Link from shoulder to elbow of a 280 kg handling robot. Datum: shoulder axis; x to the rear, y across from the middle plane, z along the arm.
- Within 226 of that axis it swings between turret walls at y = -212 and +180.
- Drive: carrier 318 across, face at y = 140, sixteen M16 on a 254 circle, one 10 mm pin. An 8 mm grease way runs through the carrier at x = 85, z = -85. The drive's case, 382 across, begins at y = 152 and stands still.
- Crank: turns inside the arm's foot on a ball bearing, 180 outside, from y = -123 to -89. It swings 28° to 150° from the arm, and its web and outer end fill y = -196 to 5.
- Elbow, z = 1,250: two tapered bearings, 125 outside, from y = ±150 to ±179. The housing between them is 224 wide.
- End stops: two buffers 42 across at y = 204. At the ends of travel their faces stand at x = -158, z = 221 (front) and x = -96, z = 244 (rear).
- A 37 mm cable bundle runs from foot to elbow.
- Peaks: 21 kN m from the drive, 84 kN on the ball bearing.
- Oil mist and dust; 200 a year.

The arm must be stiff in bending and twist, hold three bearing seats and let cables through. A hollow box does all three, and at 200 a year I cast it in ductile iron round sand cores, with 12 mm walls.

The box widens from about 250 mm above the foot to 370 at the elbow, where it splits into a fork. The ears' inner bosses stop at y = ±116, 4 mm from the housing.

The foot is open to the rear and below so that the crank can swing. That opening runs into the hub with R 20. A sloping recess clears the crank further up, and its own 12 mm floor keeps the box closed.

The ball bearing's seat is bored right through, so the outer ring can slide and doesn't fight the drive's bearings along the axis. A block on the far side meets both buffers, and the wall under it is 36 mm thick. At the drive's peak the front buffer pushes with 21 / 0.221 = 95 kN, which is 85 mm out from the middle of a 12 mm wall: 8.1 kN m, half to each side. Even spread over 170 mm of wall that would be 990 N/mm², and ductile iron yields near 300. So the far wall is thickened inward over the whole width of the box, from the hub up to z = 330, and runs out to 12 mm by z = 366. The push is then 97 mm out from the wall's middle, and the same sum gives 125, or 250 if one side takes it all. An oval window of 78 by 134 gives a hand access to the cables, which leave through an 84 mm hole in the fork's floor.

CAD program (CadQuery, mm):

```python
"""Lower arm."""

import math
import cadquery as cq

ARM_LENGTH = 1250  # shoulder to elbow, and the rod between its eyes
STOCK = 3  # on machined faces of castings
LEAD_IN = 1  # chamfer of every bore and spigot that fits
POINT = 0.3  # a drill's point of 118 degrees is this share of its diameter long
PITCHES = {3: 0.5, 4: 0.7, 5: 0.8, 6: 1, 8: 1.25, 10: 1.5, 12: 1.75, 16: 2, 20: 2.5}
PLUG_THREAD, PLUG_PITCH, PLUG_LENGTH = 10, 1, 8  # grease plugs, DIN 906 M10x1
LARGE_DOWEL = (10, 24)  # a pilot centres each bolted joint between the links, and a diamond pin clocks it
GAUGE_HOLE = (6, 8)  # each axis has a pair, which a two-pin gauge enters at the axis's zero
DIRECTIONS = {"+X": (1, 0, 0), "-X": (-1, 0, 0), "+Y": (0, 1, 0), "-Y": (0, -1, 0), "+Z": (0, 0, 1), "-Z": (0, 0, -1)}
SIDES = ("-Y", "+Y")


def facing(way, x=0, y=0, z=0):
    """The plane through (x, y, z) that looks along `way`."""
    return cq.Plane((x, y, z), (0, 1, 0) if "X" in way else (1, 0, 0), DIRECTIONS[way])


def flank(way, out, x=0, z=0):
    """The plane that lies `out` from the middle on the side `way`, and looks outward."""
    return facing(way, x, out * DIRECTIONS[way][1], z)


def polar(radius, angle):
    return radius * math.cos(math.radians(angle)), radius * math.sin(math.radians(angle))


def ring(count, circle, start=0):
    """Evenly spaced points on a bolt circle of that diameter."""
    return [polar(circle / 2, start + 360 * k / count) for k in range(count)]


def outline(points, at):
    """A closed wire through the corners (u, v), or (u, v, radius) where they are rounded."""
    points = [p for k, p in enumerate(points) if math.dist(p[:2], points[k - 1][:2]) > 1e-6]
    spots = [cq.Vector(p[0], p[1], 0) for p in points]
    wire, last = cq.Workplane(at), None
    for k, here in enumerate(spots):
        radius = points[k][2] if len(points[k]) > 2 else 0
        back, on = (spots[k - 1] - here).normalized(), (spots[(k + 1) % len(spots)] - here).normalized()
        half = back.getAngle(on) / 2
        reach = radius / math.tan(half)
        start, end = here + back * reach, here + on * reach
        if last is None:
            wire = wire.moveTo(start.x, start.y)
        elif (start - last).Length > 1e-6:
            wire = wire.lineTo(start.x, start.y)
        if radius:
            crown = here + (back + on).normalized() * (radius / math.sin(half) - radius)
            wire = wire.threePointArc((crown.x, crown.y), (end.x, end.y))
        last = end
    return wire.close()


def rectangle(u0, u1, v0, v1, radius=0):
    return [(u0, v0, radius), (u1, v0, radius), (u1, v1, radius), (u0, v1, radius)]


def prism(points, at, depth):
    """An outline drawn out along its plane's normal."""
    return outline(points, at).extrude(depth)


def slab(points, y0, y1, edge=0):
    """A side outline (x, z), from y0 to y1, with the rims of both ends rounded by `edge`."""
    solid = prism(points, facing("-Y", y=y1), y1 - y0)
    if edge:
        solid = solid.edges().filter(lambda e: abs(e.endPoint().y - e.startPoint().y) < 1e-6).fillet(edge)
    return solid


def block(x0, x1, y0, y1, z0, z1, edge=0):
    solid = cq.Workplane("XY", origin=(x0, y0, z0)).box(x1 - x0, y1 - y0, z1 - z0, centered=False)
    return solid.edges().fillet(edge) if edge else solid


def spun(points, at):
    """Half a section through the normal of `at`, from corners (diameter, z) or (diameter, z, radius), turned round it."""
    section = cq.Plane(at.origin, at.xDir, at.yDir * -1)
    return outline([(p[0] / 2, *p[1:]) for p in points], section).revolve(360, (0, 0, 0), (0, 1, 0))


def drum(d, z0, z1, at, edge=0):
    return spun([(0, z0), (d, z0, edge), (d, z1, edge), (0, z1)], at)


def radial(at, radius, angle, z=0):
    """The plane that looks away from the normal of `at`, at that radius and angle."""
    u, v = polar(1, angle)
    return cq.Plane(at.toWorldCoords((radius * u, radius * v, z)), at.zDir, at.xDir * u + at.yDir * v)


def faced(at, d):
    """A round face. `at` lies on it, and the stock stands above that."""
    return drum(d, 0, STOCK + 0.5, at)


def bored(at, d, depth):
    """A bore with its lead-in. `at` lies on its mouth."""
    top = 0.5
    return spun([(d, -depth), (d, -LEAD_IN), (d + 2 * (LEAD_IN + top), top), (0, top), (0, -depth)], at)


def holes(at, points, d, depth, core, deep, above=0.5):
    """Like holes on one plane, `depth` deep, with a core drilled `deep` deep."""
    steps = [(0, above), (d, above), (d, -depth), (core, -depth), (core, -deep), (0, -deep - POINT * core)]
    hole = spun(steps, cq.Plane.XY()).val()
    return cq.Workplane(at).pushPoints(points).eachpoint(lambda place: hole.moved(place), True)


def tapped(at, points, size, depth, pitch=0, drilled=0):
    pitch = pitch or PITCHES[size]
    return holes(at, points, size, depth, round(size - pitch + 0.001, 1), drilled or depth + 3 * pitch)


def reamed(at, points, d, depth, above=0.5):
    return holes(at, points, d, depth, d - 0.2, depth + 0.5, above)


def plugged(at, points, depth):
    """Grease ways, tapped for screw plugs."""
    return tapped(at, points, PLUG_THREAD, PLUG_LENGTH + 4, PLUG_PITCH, depth)


def dowelled(at, place, dowel):
    """A hole for half a dowel, at that place on the plane's first axis."""
    return reamed(at, [(place, 0)], dowel[0], dowel[1] / 2 + 1)


def gauged(at):
    return reamed(at, [(0, 0)], *GAUGE_HOLE, above=2)


def blend(body, parents, radius):
    """Rounds the edges where the last feature meets the casting."""
    old = [edge for parent in parents for edge in parent.edges().vals()]
    new = cq.Compound.makeCompound(body.val().Edges()).cut(*old).Edges()
    return body.newObject(new).fillet(radius)


def joined(body, feature, radius):
    """Adds a feature to the casting, with a blend."""
    return blend(body.union(feature), (body, feature), radius)


def recessed(body, feature, radius):
    """Takes a feature from the casting, with a blend."""
    return blend(body.cut(feature), (body, feature), radius)


GAUGE_2_ANGLE = 10

# The shoulder's cheek and drive; places are measured outward from the middle plane
SHOULDER_INSIDE = 180
HUB_Y = 145  # the link's face round the carrier
CARRIER_Y, CARRIER = 140, 318
CARRIER_CIRCLE = 254
CARRIER_BOLTS = ring(16, CARRIER_CIRCLE, 11.25)
CASE = 382

# The elbow's ears, each with its seal, tapered roller bearing and cap; places are measured from the link's middle plane
PIVOT_FACE, PIVOT_INSIDE = 205, 116
PIVOT_BEARING = (80, 125, 29)  # bore, outside, width
PIVOT_SEAL, SEAL_AT = (95, 120, 12), 124  # shaft, outside, width
PIVOT_CAP = (172, 15)  # diameter, thickness
CAP_SCREW, CAP_CIRCLE = 8, 156


def ear(way, z):
    """What is machined in an ear."""
    mouth = flank(way, PIVOT_FACE, z=z)
    step = SEAL_AT + PIVOT_SEAL[2] + 2
    return [
        faced(mouth, PIVOT_CAP[0] + 16),  # cap face
        bored(mouth, PIVOT_BEARING[1], PIVOT_FACE - step),  # bearing seat
        bored(flank(way, step, z=z), PIVOT_SEAL[1], step - SEAL_AT),  # seal seat
        tapped(mouth, ring(6, CAP_CIRCLE, 30), CAP_SCREW, 2.5 * CAP_SCREW),  # cap screws
    ]


ARM_WALL, ARM_EDGE, FOOT, ARM_EAR = 12, 14, 410, 100
ARM_FRONT = [(-222, -40), (-231, 240), (-229, 490), (-220, 690), (-213, 790), (-202, 860), (-182, 940), (-152, 1050), (-97, 1274)]
ARM_REAR = [(99, 1236), (97, 1100), (102, 960), (93, 830), (72, 700), (56, 570), (56, 450), (72, 350), (104, 265), (158, 132)]
ARM_WIDTH = [(125, 380), (127, 500), (137, 610), (153, 720), (168, 850), (179, 980), (185, 1150)]  # half width, z
FORK_HALF, FORK_BOTTOM = 136, 935
HUB_LIP, HUB_WALL, HUB_FACE = 85, 98, SHOULDER_INSIDE - 7
HUB_SKIRT = CASE + 6  # the hub reaches round the reducer's case
FOOT_OPENING = [(-260, -128), (-120, -100, 20), (0, 0), (260, 138), (260, -260), (-260, -260)]
FOOT_CORNER = 20  # radius by which the opening runs into the hub
ARM_BEVEL = cq.Plane((43, -126, 480), normal=(0.62, -0.75, -0.24))  # clears the crank
ARM_BEVEL_FLOOR, ARM_BEVEL_FILLET = 150, 12
ARM_ROOM = [(-300, -30), (-120, -30), (-120, 120), (300, 120), (300, 1130), (-300, 1130)]  # how far the box is hollow
ARM_FAR_WALL = [(89, -60), (129, -60), (129, 390), (89, 330)]  # y, z: kept out of that room, so that the wall under the far stop block is 36 thick and runs out above it
ARM_WINDOW = (-90, 487, 78, 134)  # x, z, width, height
ARM_STOPS = ((-124, -52, -178, -118, 258, 294), (-158, -96, 118, 226, 214, 266))  # the near and the far block: from and to in x, y and z
BEARING_BOSS_IN = 85  # inner face of the boss round the crank's bearing
ARM_BRACKET_SCREWS = [(-112, 398), (-68, 398)]
CRANK_BEARING = (100, 180, 34)
BEARING_FACE = CRANK_BEARING[1] + 42
ARM_GREASE_WAY = polar(120, -45)  # goes on through the carrier of reducer 2
ARM_PLUG = plugged(facing("-Y", y=HUB_WALL), [ARM_GREASE_WAY], CARRIER_Y - HUB_WALL + 1)


def carrier_seat(hub):
    """Where a shoulder reducer's carrier is bolted to its link."""
    mouth, floor = flank("+Y", HUB_Y), flank("+Y", CARRIER_Y)
    return [
        faced(mouth, hub),  # hub face
        bored(mouth, CARRIER, HUB_Y - CARRIER_Y),  # carrier seat
        faced(floor, CARRIER - 2),  # carrier face
        tapped(floor, CARRIER_BOLTS, 16, 32, drilled=35),  # carrier bolts
        dowelled(floor, CARRIER_CIRCLE / 2, LARGE_DOWEL),
    ]


ARM_FEATURES = [
    *carrier_seat(HUB_SKIRT - 2),
    gauged(radial(facing("+Y"), FOOT / 2 - 2, GAUGE_2_ANGLE, CARRIER_Y - 1)),
    faced(facing("-Y", y=-128), BEARING_FACE + 8),  # bearing face
    bored(facing("-Y", y=-128), CRANK_BEARING[1], 128 - BEARING_BOSS_IN + 1),  # crank bearing seat
    *[feature for way in SIDES for feature in ear(way, ARM_LENGTH)],
    tapped(facing("-Y", y=-128), ARM_BRACKET_SCREWS, 6, 12),  # bracket screws
    ARM_PLUG,
]


def arm_body(inset=0):
    """The box section, or with an inset the room in it: its side outline cut by its front outline."""
    front = [cq.Vector(x + inset, -250, z) for x, z in ARM_FRONT]
    rear = [cq.Vector(x - inset, -250, z) for x, z in ARM_REAR]
    top = cq.Edge.makeThreePointArc(front[-1], cq.Vector(0, -250, ARM_LENGTH + ARM_EAR - inset), rear[0])
    bottom = cq.Edge.makeThreePointArc(rear[-1], cq.Vector(0, -250, inset - FOOT / 2), front[0])
    rim = [
        top,
        cq.Edge.makeSpline(rear, [top.tangentAt(1), bottom.tangentAt(0)]),
        bottom,
        cq.Edge.makeSpline(front, [bottom.tangentAt(1), top.tangentAt(0)]),
    ]
    side = cq.Solid.extrudeLinear(cq.Wire.assembleEdges(rim), [], cq.Vector(0, 500, 0))

    edges, ends = [], []
    up = cq.Vector(0, 0, 1)
    for sign in (-1, 1):
        points = [cq.Vector(-300, sign * (half - inset), z) for half, z in ARM_WIDTH]
        low, high = points[0] - up * 700, points[-1] + up * 300
        ends.append((low, high))
        edges += [cq.Edge.makeLine(low, points[0]), cq.Edge.makeSpline(points, [up, up]), cq.Edge.makeLine(points[-1], high)]
    edges += [cq.Edge.makeLine(*pair) for pair in zip(*ends)]
    width = cq.Solid.extrudeLinear(cq.Wire.assembleEdges(edges), [], cq.Vector(600, 0, 0))

    solid = side.intersect(width).clean().Solids()[0]
    corners = [
        e for e in solid.Edges()
        if abs(e.positionAt(0.5).y) > 100 and not (e.geomType() == "LINE" and abs(e.tangentAt(0.5).x) > 0.999)
    ]
    return cq.Workplane(obj=solid.fillet(ARM_EDGE - inset / 2, corners))


def fork(wall=0):
    """The gap between the elbow's ears."""
    half = FORK_HALF + wall
    return prism(rectangle(-half, half, FORK_BOTTOM - wall, 1600, half - 6), facing("+X", -300), 600)


def bevel(wall=0):
    """The recess that clears the crank, with the wall that lines it if one is given."""
    return (
        cq.Workplane(ARM_BEVEL)
        .workplane(offset=-wall)
        .rect(1400, 1400)
        .extrude(500)
        .intersect(block(-250, 300, -200, wall, ARM_BEVEL_FLOOR - wall, 520))
        .edges()
        .filter(lambda e: e.Center().x < 299 and e.Center().y > -199 and e.Center().z < 519)
        .fillet(ARM_BEVEL_FILLET + wall)
    )


def lower_arm_casting():
    axis = facing("+Y")
    arm = arm_body().union(drum(FOOT - 4, 60, HUB_FACE, axis, edge=4))
    arm = recessed(arm, bevel(), 8)

    kept = fork(ARM_WALL + 2).add(bevel(ARM_WALL)).add(prism(ARM_FAR_WALL, facing("+X", -300), 600))
    arm = arm.cut(arm_body(ARM_WALL).intersect(slab(ARM_ROOM, -200, 200)).cut(kept))
    arm = arm.union(drum(CARRIER, HUB_WALL - 10, CARRIER_Y, axis))
    arm = arm.cut(drum(FOOT - 36, -105, HUB_WALL, axis, edge=8).cut(bevel(ARM_WALL)))
    arm = recessed(arm, slab(FOOT_OPENING, -170, HUB_LIP, edge=FOOT_CORNER), 4)

    arm = arm.cut(drum(CARRIER - 130, HUB_WALL + 18, 220, axis, edge=10).add(drum(HUB_SKIRT, HUB_Y + STOCK, 220, axis)))
    boss = [(0, BEARING_BOSS_IN), (220, BEARING_BOSS_IN, 6), (256, 106), (256, 124, 4), (BEARING_FACE, 124), (BEARING_FACE, 128 + STOCK), (0, 128 + STOCK)]
    arm = arm.union(spun(boss, facing("-Y")))
    arm = arm.cut(drum(CRANK_BEARING[1] - 12, 80, 140, facing("-Y")).add(drum(CARRIER - 2 * STOCK, CARRIER_Y + STOCK, 220, axis)))
    arm = recessed(arm, fork(), 8)

    for way in SIDES:
        at = flank(way, 0, z=ARM_LENGTH)
        section = [(0, PIVOT_INSIDE), (150, PIVOT_INSIDE, 4), (170, 150), (198, 180), (182, 192, 20), (180, PIVOT_FACE + STOCK), (0, PIVOT_FACE + STOCK)]
        arm = joined(arm, spun(section, at), 4)
        arm = arm.cut(drum(PIVOT_SEAL[0] + 4, 100, 220, at))
    arm = recessed(arm, drum(84, FORK_BOTTOM - 60, FORK_BOTTOM + 30, facing("+Z", -55)), 4)  # cable way

    x, z, width, height = ARM_WINDOW
    arm = arm.union(slab(rectangle(x - 40, x + 40, 380, 450, 6), -128, -118))
    window = rectangle(x - width / 2, x + width / 2, z - height / 2, z + height / 2, width / 2 - 1)
    arm = recessed(arm, slab(window, -150, -100), 1.5)

    near, far = ARM_STOPS
    return joined(arm, block(*near, edge=4).add(block(*far, edge=4)), 6)


result = lower_arm_casting()
for feature in ARM_FEATURES:
    result = result.cut(feature, clean=False)
```
